- The half of a toy robot's left thigh that faces the pelvis; an outer half closes it, with two 2.6 × 8 tapping screws driven from the pelvis side, whose heads are 4.9 mm wide.
- Datum: hip axis, in the seam plane. Depths run toward the pelvis.
- Hip: a fixed journal, 11.8 mm in diameter, passes in from the pelvis, with a crank behind it from depth 7.6 mm. A 12 × 2 friction ring must be squeezed to 1.6 mm against a face at 11.9 mm.
- Crank: points backward and 33.7 degrees down, 6.2 mm wide; its inner cheek lies at depths 4.7 to 7.6 mm. The thigh may swing 10 degrees each way and must stop there.
- A link, 4 mm thick, centred at depth 2.5 mm, runs from the crank down behind the knee.
- Two motor leads, 0.9 mm thick, run down inside the thigh and leave at the seam below the knee, 8 mm forward of the hip axis.
- Knee: 5 mm forward, 39.2 mm down. The shin's cheek, 18 mm, lies at 12.3 to 20.3 mm, with a 9.2 mm bore. The bore's first 2.4 mm are widened to 12.4 mm for a 9 × 2 friction ring on this half's peg.
- Load: 410 N on the knee at depth 17.5 mm.
- Quantity: 200,000 yearly.

Knee load settles this half. A hollow peg of 8.8 mm stands on a tongue 12 mm deep. At its root it bends with 410 N × 5.5 mm on 62 mm³, which is 36 MPa. That is close to what ABS takes, so two ribs, 1 mm thick and 7.4 mm apart, tie the peg's foot into the thigh's wall. The corner of the tongue's root stays the place to watch in a pull test.

- **Hip:** the flank is flat at depth 10.3 mm, which leaves the ring its 1.6 mm. A boss 2.7 mm long with a 12 mm bore runs on the journal.
- **Stops:** two blocks, one on each side of the crank, meet its cheek after 10 degrees.
- **Link:** an opening at the rear, 5 mm deep from the seam, lets it out.
- **Closing:** two wells take the screws' heads.

It is injection moulded with 1.5 mm walls and opens straight off the seam, without slides.

The part in FreeCAD (millimetres):

```python
"""Left thigh inner.

u (X) runs backward, v (Y) up, and w (Z) is square to the seam, which lies at w = 0. The hip's axis is at u = 0, v = 122.7.
The half is drawn with its depths toward +w and mirrored at the end, so in the result they run toward -Z.
"""

import math
import FreeCAD as App
import Part
from FreeCAD import Vector

WALL = 1.5
LIP_H, LIP_T = 0.9, 0.75  # the stepped seams: a tongue on one half lies in a rebate of the other
LEAD_IN = 0.35  # chamfer on spigots and on the mouths of holes
DRAFT = 1  # degrees
PIN_DRAFT = 0.5
PLAY = 0.15  # a side, between mouldings that nest
SKIRT = 3  # solids start this far past the seam, and are trimmed to it
CLEAR = 45  # a w that lies above every shell
POST_D = 5.2
SCREW_HOLE_D, WELL_D, WELL_BOSS_D, WELL_FLOOR = 2.9, 5.2, 7.4, 1.6
SPIGOT = 1.4  # a post's tip nests this deep in the boss that faces it
HIP_RING_D = 12
PELVIS_HALF = 16.8
HIP = (0, 122.7)  # u, v
HIP_GAP = 1.9  # between pelvis and thigh
THIGH_X, KNEE = 29, (-5, 83.5)
THIGH = [(83, -29.5, 7.5, 17.8, 19.8), (90, -28.7, 8, 17.5, 19.8), (97, -26, 9, 16.5, 19.8), (105, -22, 11.5, 14.5, 19.6), (115, -17, 13.5, 11.5, 19), (123, -13, 13.1, 9.2, 17.5), (128.6, -10.2, 10.2, 7.4, 14.5), (132, -6, 6, 5.3, 9.5), (133.5, -2, 2, 2.3, 3.5)]
THIGH_FULL = 3
THIGH_HEM = [(-34, 93), (-23, 88), (-12, 85.8), (3, 88), (18, 92.5), (18, 140), (-34, 140)]
THIGH_FLANK = [(145, THIGH_X - PELVIS_HALF - HIP_GAP), (108.7, THIGH_X - PELVIS_HALF - HIP_GAP), (105.6, 17.5), (99, 23), (99, 30), (145, 30)]
TONGUE_HALF, TONGUE_FRONT, TONGUE_R = 12, 14.5, 5.7
KNEE_PIN_D, KNEE_CHEEK_D, KNEE_HALF = 8.8, 18, 20.3
KNEE_RIB = [(78, 5.3), (90.5, 5.3), (104.5, 22), (78, 22)]  # v and w of two ribs that tie the inner peg, which takes most of the link's load, into the thigh's wall
KNEE_RIB_PITCH, KNEE_RIB_T = 7.4, 1
THIGH_SCREWS = [((-17, 96), 3), ((-11, 110.5), -2)]
LEG_SWING = 10
LINK_WAY, LEAD_WAY = (KNEE[0] + 2, 18, 74, 104), (KNEE[0] - 5, KNEE[0] - 1, 74, 81)  # openings for the link and the motor's leads
CRANK = (7.5, -5)  # from hip and knee to the link's pins
LINK_W = -2.5
LINK_T = 4
LINK_EYE_D = 6.2
STOP, STOP_H = (7.9, 11.2, 6.5), 4.1  # the blocks that end the swing: from and to along the crank, width, and height over the thigh's flank
HIP_BUSH_L = 2.7
JOURNAL_D = HIP_RING_D - 0.2
CRANK_DISC_D = 14.8


def tan(degrees):
    return math.tan(math.radians(degrees))


def polar(centre, radius, degrees):
    return centre[0] + radius * math.cos(math.radians(degrees)), centre[1] + radius * math.sin(math.radians(degrees))


def shifted(outline, du, dv=0):
    return [(u + du, v + dv, *rest) for u, v, *rest in outline]


def rect(u0, u1, v0, v1, r=0):
    return [(u0, v0, r), (u1, v0, r), (u1, v1, r), (u0, v1, r)]


def corners(outline):
    """Each corner (u, v[, radius]) with the directions in which the outline reaches and leaves it."""
    points = [Vector(p[0], p[1], 0) for p in outline]
    for k, p in enumerate(points):
        yield p, (p - points[k - 1]).normalize(), (points[(k + 1) % len(points)] - p).normalize(), outline[k][2] if len(outline[k]) > 2 else 0


def inset(outline, d):
    """The outline with every side moved in by d."""
    hand = math.copysign(1, sum(a[0] * b[1] - a[1] * b[0] for a, b in zip(outline, outline[1:] + outline[:1])))
    moved = []
    for p, a, b, r in corners(outline):
        q = p + Vector(-a.y - b.y, a.x + b.x, 0) * (hand * d / (1 + a.dot(b)))
        moved.append((q.x, q.y, r and max(r - d * math.copysign(1, hand * a.cross(b).z), 0.2)))
    return moved


def contour(outline, w=0):
    bends, up = [], Vector(0, 0, w)
    for p, a, b, r in corners(outline):
        if r:
            half = a.getAngle(b) / 2
            bend = [p - a * (r * math.tan(half)), p + (b - a).normalize() * (r * (1 / math.cos(half) - 1)), p + b * (r * math.tan(half))]
        else:
            bend = [p]
        bends.append([q + up for q in bend])
    edges = []
    for bend, following in zip(bends, bends[1:] + bends[:1]):
        if len(bend) > 1:
            edges.append(Part.Arc(*bend).toShape())
        edges.append(Part.LineSegment(bend[-1], following[0]).toShape())
    return Part.Wire(edges)


def polygon(points):
    """A closed wire with straight sides."""
    return Part.Wire([Part.LineSegment(a, b).toShape() for a, b in zip(points, points[1:] + points[:1])])


def prism(outline, top=CLEAR, at=0, base=-SKIRT, draft=DRAFT):
    """A drafted extrusion that has its true outline at w = at."""
    return Part.makeLoft([contour(inset(outline, (w - at) * tan(draft)), w) for w in (base, top)], True, True)


def pit(outline, floor, top=CLEAR, draft=DRAFT):
    """A recess or a rib that widens upward from its outline at the floor."""
    return prism(outline, top, at=floor, base=floor, draft=-draft)


def rod(at, d, start, end, draft=PIN_DRAFT):
    """A round pin of diameter d at w = start, which narrows by draft toward w = end."""
    length = end - start
    pin = Part.makeCone(d / 2, d / 2 - length * tan(draft), length) if draft else Part.makeCylinder(d / 2, length)
    pin.Placement = App.Placement(Vector(*at, start), App.Rotation(Vector(1, 0, 0), Vector(0.6, 0.8, 0)))
    return pin


def spun(profile, at=(0, 0)):
    """A profile of (radius, w) revolved about an upright axis."""
    face = Part.Face(polygon([Vector(r, 0, w) for r, w in profile]))
    return face.revolve(Vector(0, 0, 0), Vector(0, 0, 1), 360).translated(Vector(*at, 0))


def across(profile, reach=60):
    """A profile of (v, w) run along u."""
    return Part.Face(polygon([Vector(-reach, p[0], p[1]) for p in profile])).extrude(Vector(2 * reach, 0, 0))


def even(rows, count):
    """Rows at even steps, on curves that pass through the given ones and never overshoot them."""
    steps = [math.hypot(b[0] - a[0], max(abs(q - p) for p, q in zip(a[1:4], b[1:4]))) for a, b in zip(rows, rows[1:])]
    rates = [[(q - p) / h for p, q in zip(a, b)] for a, b, h in zip(rows, rows[1:], steps)]
    slopes = [rates[0], *([2 * p * q / (p + q) if p * q > 0 else 0 for p, q in zip(a, b)] for a, b in zip(rates, rates[1:])), rates[-1]]
    out = []
    for i in range(count):
        s, k = i * sum(steps) / (count - 1), 0
        while k < len(steps) - 1 and s > steps[k]:
            s, k = s - steps[k], k + 1
        t, h = s / steps[k], steps[k]
        out.append([(1 + 2 * t) * (1 - t) ** 2 * a + t * (1 - t) ** 2 * h * p + t * t * (3 - 2 * t) * b + t * t * (t - 1) * h * q for a, b, p, q in zip(rows[k], rows[k + 1], slopes[k], slopes[k + 1])])
    return out


def spline(points, start, end):
    """A cubic through points at unit steps of its parameter, with the given derivatives at its ends."""
    last = len(points) - 1
    slopes = [start, *(Vector(0, 0, 0) for _ in points[1:-1]), end]
    for _ in range(40):
        for k in range(1, last):
            slopes[k] = ((points[k + 1] - points[k - 1]) * 3 - slopes[k - 1] - slopes[k + 1]) * 0.25
    inner = [points[k] * 2 - points[k + 1] + (slopes[k] * 2 + slopes[k + 1]) * (1 / 3) for k in range(1, last)]
    poles = [points[0], points[0] + start * (1 / 3), *inner, points[-1] - end * (1 / 3), points[-1]]
    curve = Part.BSplineCurve()
    curve.buildFromPolesMultsKnots(poles, [4] + [1] * (last - 1) + [4], [float(k) for k in range(last + 1)], False, 3)
    return curve.toShape()


def arch(v, u0, u1, base, top, shape, lean, rake):
    """A half section at v. shape is its fullness (2 an ellipse, 4 nearly square); its sides lean in, and rake tilts it."""
    middle, half, high = (u0 + u1) / 2, (u1 - u0) / 2, top - base
    spot = lambda s, t: Vector(middle + half * s, v + rake * high * t, base + high * t)
    lean = min(lean * high / half, 0.5)
    turns = [k * math.pi / 200 for k in range(201)]
    rise = [abs(math.sin(a)) ** (2 / shape) if 0 < k < 200 else 0 for k, a in enumerate(turns)]
    fine = [spot((1 - lean * t) * math.copysign(abs(math.cos(a)) ** (2 / shape), math.cos(a)), t) for a, t in zip(turns, rise)]
    run = [0]
    for a, b in zip(fine, fine[1:]):
        run.append(run[-1] + (b - a).Length)
    points = [fine[0]]
    for k in range(1, 12):
        s = run[-1] * k / 12
        i = max(j for j, length in enumerate(run) if length <= s)
        points.append(fine[i] + (fine[i + 1] - fine[i]) * ((s - run[i]) / (run[i + 1] - run[i])))
    points.append(fine[-1])
    ways = [Vector(-lean * half, way * rake * high, way * high).normalize() * (run[-1] / 12) for way in (1, -1)]
    return Part.Wire([spline(points, *ways), Part.LineSegment(fine[-1], fine[0]).toShape()])


def hull(rows, shape, wall=0, past=0.5, count=16):
    """A smooth half body through rows (v, u0, u1, w), or what lies a wall inside it."""
    dense, moved = even(rows, count), []
    for k, (v, u0, u1, w) in enumerate(dense):
        a, b = dense[max(k - 1, 0)], dense[min(k + 1, count - 1)]
        slopes = [way * (b[i] - a[i]) / (b[0] - a[0]) for i, way in ((1, 1), (2, -1), (3, -1))]
        drop = sum(s / math.hypot(1, s) for s in slopes) / 3
        d0, d1, dw = (wall * (math.hypot(1, s) - s * drop) for s in slopes)
        moved.append((v - wall * drop, u0 + d0, u1 - d1, w - dw, min(math.hypot(1, max(map(abs, slopes[:2]))), 4)))
    for way in (1, -1):
        moved = moved[::way]
        limit = rows[min(way, 0)][0] + way * wall
        while way * (limit - moved[1][0]) > 0:
            moved.pop(0)
        if way * (limit - moved[0][0]) > 1e-6:
            t = (limit - moved[0][0]) / (moved[1][0] - moved[0][0])
            moved[0] = tuple(p + t * (q - p) for p, q in zip(*moved[:2]))
        moved = moved[::way]
    moved = even(moved, count)
    past += 0.2 * abs(wall)
    sections = [arch(v, u0, u1, -past, w, shape, tan(1.5 * DRAFT) * steep, tan(DRAFT) * (1 - 2 * k / (count - 1))) for k, (v, u0, u1, w, steep) in enumerate(moved)]
    return Part.makeLoft(sections, True, False, False, 8)


def beyond():
    """All that lies past a flat seam."""
    return Part.makeBox(400, 400, CLEAR, Vector(-200, -100, -CLEAR))


def bore(at, d, mouth, floor, draft=PIN_DRAFT):
    """A cored hole of diameter d at its mouth, with a lead-in."""
    r = d / 2
    return spun([(0, mouth - 1), (r + LEAD_IN, mouth - 1), (r + LEAD_IN, mouth), (r, mouth + LEAD_IN), (r - (floor - mouth) * tan(draft), floor), (0, floor)], at)


def nest(at, meet=-SPIGOT):
    return bore(at, POST_D + PLAY + 0.1, 0.1 - meet - SPIGOT, -meet, 2 * DRAFT)


def well_boss(at, meet=-SPIGOT):
    """The boss that receives a post's tip, and on whose floor the screw's head bears."""
    face = -meet
    return rod(at, WELL_BOSS_D, face - SPIGOT + 0.1, CLEAR, -PIN_DRAFT).cut([nest(at, meet), rod(at, SCREW_HOLE_D, face - 1, face + WELL_FLOOR + 0.3, 0)])


def well(at, meet=-SPIGOT):
    return rod(at, WELL_D, WELL_FLOOR - meet, CLEAR, -PIN_DRAFT)


def stock(at, reach):
    """Material past the seam, for a boss that stands proud of it."""
    return rod(at, WELL_BOSS_D + 1, -abs(reach) - SPIGOT - 1, -0.2, 0)


def flank(rows, side, low, high):
    """The run up a hull's +u side (1), or down its other side (-1)."""
    return [(row[2 if side > 0 else 1], row[0]) for row in even(rows, 30) if low <= row[0] <= high][::side]


def trimmed(run, start, end):
    """A run along straight edges, less a length at each end."""
    move = lambda a, b, by: tuple(p + (q - p) * by / math.dist(a, b) for p, q in zip(a, b))
    return [move(run[0], run[1], start), *run[1:-1], move(run[-1], run[-2], end)]


def strip(run, section):
    """A section of (depth into the wall, w) drawn along a run."""
    points = [Vector(u, v, 0) for u, v in run]
    ways = [(b - a).normalize() for a, b in zip(points, points[1:])]
    inward = [Vector(-a.y - b.y, a.x + b.x, 0) * (1 / (1 + a.dot(b))) for a, b in zip(ways[:1] + ways, ways + ways[-1:])]
    return Part.makeLoft([polygon([p + n * depth + Vector(0, 0, w) for depth, w in section]) for p, n in zip(points, inward)], True, True)


def lip_rebate(run, wall=WALL):
    """The rebate for the other half's tongue."""
    step = wall - LIP_T
    return strip(trimmed(run, -0.4, -0.4), [(step - 0.02, -0.4), (step + 0.08, LIP_H + 0.1), (wall + 0.9, LIP_H + 0.1), (wall + 1, -0.4)])


def leg_rows(rows, outer):
    return [(v, u0, u1, depths[not outer]) for v, u0, u1, *depths in rows]


def crank_turn():
    return math.degrees(math.atan2(CRANK[1], CRANK[0]))


def tongue(wall=0):
    outline = [(TONGUE_R, 9), (-TONGUE_FRONT, 9), (-TONGUE_FRONT, -TONGUE_R, 5), (TONGUE_R, -TONGUE_R, TONGUE_R - 0.2)]
    return prism(inset(shifted(outline, *KNEE), wall), TONGUE_HALF - wall)


def knee_rib(side):
    u, (low, edge), (high, _) = KNEE[0] + side * KNEE_RIB_PITCH / 2, min(KNEE_RIB), max(KNEE_RIB)
    return pit(rect(u - KNEE_RIB_T / 2, u + KNEE_RIB_T / 2, low - 1, high + 1), edge - 0.1, draft=PIN_DRAFT).common(across(KNEE_RIB))


def swing_stop(way, face):
    block = pit(rect(*STOP[:2], way * LINK_EYE_D / 2, way * (LINK_EYE_D / 2 + STOP[2])), face - WALL - STOP_H, draft=0.6)
    block.Placement = App.Placement(Vector(*HIP, 0), App.Rotation(Vector(0, 0, 1), crank_turn() + way * LEG_SWING))
    return block


def thigh_lips():
    rows = leg_rows(THIGH, True)
    return [flank(rows, 1, LINK_WAY[3] + 1, 132.5), flank(rows, -1, 94, 132.5)]


def thigh_outside():
    outside = hull(leg_rows(THIGH, False), THIGH_FULL, count=20)
    outside = outside.common(prism(THIGH_HEM))
    outside = outside.cut([across(THIGH_FLANK), rod(KNEE, KNEE_CHEEK_D + 0.8, TONGUE_HALF, CLEAR, -DRAFT)])
    knee_pin = spun([(0, 5), (KNEE_PIN_D / 2 + 0.22, 5), (KNEE_PIN_D / 2, KNEE_HALF - 0.8), (KNEE_PIN_D / 2 - 0.7, KNEE_HALF), (0, KNEE_HALF)], KNEE)
    outside = outside.fuse([tongue(), knee_pin])
    outside = outside.fuse([stock(at, meet) for at, meet in THIGH_SCREWS if meet >= 0])
    return outside.cut([well(*screw) for screw in THIGH_SCREWS])


def thigh_inside():
    inside = hull(leg_rows(THIGH, False), THIGH_FULL, WALL, count=20)
    inside = inside.common(prism(inset(THIGH_HEM, WALL)))
    inside = inside.cut([across(inset(THIGH_FLANK, -WALL)), rod(KNEE, KNEE_CHEEK_D + 0.8 + 2 * WALL, TONGUE_HALF - WALL, CLEAR, -DRAFT)])
    inside = inside.fuse([beyond(), tongue(WALL), rod(KNEE, KNEE_PIN_D - 3, 5, KNEE_HALF - WALL, DRAFT)])
    inside = inside.fuse(prism(rect(*LEAD_WAY), 2))
    inside = inside.cut([well_boss(*screw) for screw in THIGH_SCREWS])
    face = THIGH_FLANK[0][1]
    inside = inside.fuse(prism(rect(*LINK_WAY), LINK_T / 2 - LINK_W + 0.5))
    inside = inside.cut([knee_rib(1), knee_rib(-1)])
    inside = inside.cut(rod(HIP, CRANK_DISC_D, face - HIP_BUSH_L, face - 1, -DRAFT))
    inside = inside.fuse(bore(HIP, JOURNAL_D + 0.2, face - HIP_BUSH_L, face + 0.5, 0))
    inside = inside.fuse(rod(polar(HIP, math.hypot(*CRANK), crank_turn() + LEG_SWING), LINK_EYE_D + 0.7, -1, face - HIP_BUSH_L + 0.3))
    for way in (1, -1):
        inside = inside.cut(swing_stop(way, face))
    return inside.fuse([lip_rebate(run) for run in thigh_lips()])


def make_right_thigh_inner():
    """A moulding: its outer form, less the room inside it and all that lies past its seam."""
    return thigh_outside().cut(thigh_inside())


result = make_right_thigh_inner().mirror(Vector(0, 0, 0), Vector(0, 0, 1))
Part.show(result)
```
